Two glowing eyes give the robot its look. Design the body that spreads the light of each, 200 a year.

It is glued into a 46 mm hole, bored square to the skin of the head. The shell there is 3 mm thick and curved at about 105 mm radius up and down and 220 mm from side to side, and the eye's rim should meet the skin without standing proud. From behind, a round circuit board, 41 mm across, is held against your part by two M2.5 screws, 17.5 mm either side of the centre. Its blue LEDs lie within 13 mm of the centre and stand less than 3 mm high. In front, a violet disc, 15.8 mm across and 2 mm thick, forms the pupil and should lie deep in the eye.

No single LED may show as a bright dot. The eyes are used indoors and get wiped clean. Behind the shell there is ample room.

Everything here is round, so the lens is turned from acrylic rod. An opal grade scatters the light, and 4 to 5 mm of it lie between the LEDs and the middle of the eye, so they blend into a glow.

The front 5 mm is 45.8 mm across and fills the hole with 0.1 mm all round for the glue. That length reaches through the 3 mm shell all round, although the skin curves away across the hole. The rim is flat, so it meets the skin above and below the eye, and lies 1 to 1.5 mm under it at the sides, where the skin curves less. There it misses the skin that it should meet: the front must become 1.5 mm longer, and its rim be milled to the skin's curve after turning. Behind it the body steps down to 42 mm, just wider than the board, and is 16 mm long in all.

In front a cone sinks 7 mm to a floor 27 mm wide, where a recess 16 mm across and 1 mm deep centres the pupil.

At the back a pocket, 28 mm wide and 4 mm deep, clears the LEDs. The board rests on the ring round it. Two blind M2.5 threads, 7.5 mm deep, end more than 2 mm below the front cone, so they do not break through.

The model, in CadQuery:

```python
"""Eye lens."""

import cadquery as cq

PITCH = {2.5: 0.45, 3: 0.5, 4: 0.7, 5: 0.8, 6: 1, 8: 1.25}
CONE = 0.3  # a 118 degree drill's point, in diameters
GLUE = 0.1
EYE_D = 46
EYE_DISH = (27, 7)
PUPIL_D = 16
LENS_D = 42
LENS_STEP = 5
LENS_L = 16
LENS_POCKET = (28, 4)
EYE_SCREWS = [(0, 17.5), (0, -17.5)]


def turned(profile):
    """Revolves corners (radius, z) about z."""
    return cq.Workplane("XZ").polyline(profile).close().revolve(360, (0, 0, 0), (0, 1, 0))


def core_depth(d, depth):
    """How deep the drill's full diameter goes under a blind thread."""
    return depth + 3 * PITCH[d]


def tap_size(d):
    return {2.5: 2.05, 8: 6.8}.get(d, d - PITCH[d])


def blind_thread(d, depth):
    """A tapped hole that goes up from the origin, and ends in the drill's point."""
    r, floor = tap_size(d) / 2, core_depth(d, depth)
    return turned([(0, 0), (d / 2, 0), (d / 2, depth), (r, depth), (r, floor), (0, floor + 2 * CONE * r)])


LENS_TAP = 7.5
LENS_OUTSIDE = [(LENS_D / 2 - 0.5, -LENS_L), (LENS_D / 2, 0.5 - LENS_L), (LENS_D / 2, -LENS_STEP), (EYE_D / 2 - GLUE, -LENS_STEP), (EYE_D / 2 - GLUE, 0)]
LENS_FRONT = [(EYE_D / 2 - 1, 0), (EYE_DISH[0] / 2, -EYE_DISH[1]), (PUPIL_D / 2, -EYE_DISH[1]), (PUPIL_D / 2, -EYE_DISH[1] - 1)]

pocket, floor = LENS_POCKET[0] / 2, LENS_POCKET[1] - LENS_L
lens = turned([(0, floor), (pocket, floor), (pocket, -LENS_L), *LENS_OUTSIDE, *LENS_FRONT, (0, LENS_FRONT[-1][1])])
for x, y in EYE_SCREWS:
    lens = lens.cut(blind_thread(2.5, LENS_TAP).translate((x, y, -LENS_L)))

result = lens
```
